If a press's 40 mm ram is run past its forward limit during set-up, a soft stop has to catch it at creeping speed. The stop sits in a 68 mm bore in the guide housing. From the bore's end face, going rearward, a bush flange of 53 mm stands 2 mm high round the ram, and a steel washer of 67.85 mm brings the ram's push at 8 mm. The washer may move at most 4.9 mm toward the end face, because beyond that the ram's groove strikes its guide key. Grease is about, and the space is closed to weather. We build 400 presses a year, with one such stop in each.

Rubber hardly changes its volume, so the empty room around it decides how far it gives. I use a plain ring, 65 mm outside, 53.4 inside and 8 thick, which just passes over the bush's flange and fills the height to the washer.

It holds 8.6 cm3 in a room of about 17 cm3, so half is free for bulging. The room is full when the washer has moved 3.6 mm. From there the stop is practically solid, 1.3 mm before the groove could reach the key.

NBR stands the grease. A flat ring can be cut by water jet straight from 8 mm sheet, so 400 a year need neither mould nor knife; a laser would char rubber this thick and give off poisonous fumes. It has no holes or fixings: the bore and the washer keep it in place.

The model, in CadQuery:

```python
"""Front buffer."""

import cadquery as cq

FRONT_BUFFER_T = 8
FRONT_BUFFER_D = 65
FRONT_BUFFER_BORE = 53.4


buffer = (
    cq.Workplane("XY")
    .circle(FRONT_BUFFER_D / 2)
    .circle(FRONT_BUFFER_BORE / 2)
    .extrude(FRONT_BUFFER_T)
)

result = buffer
```
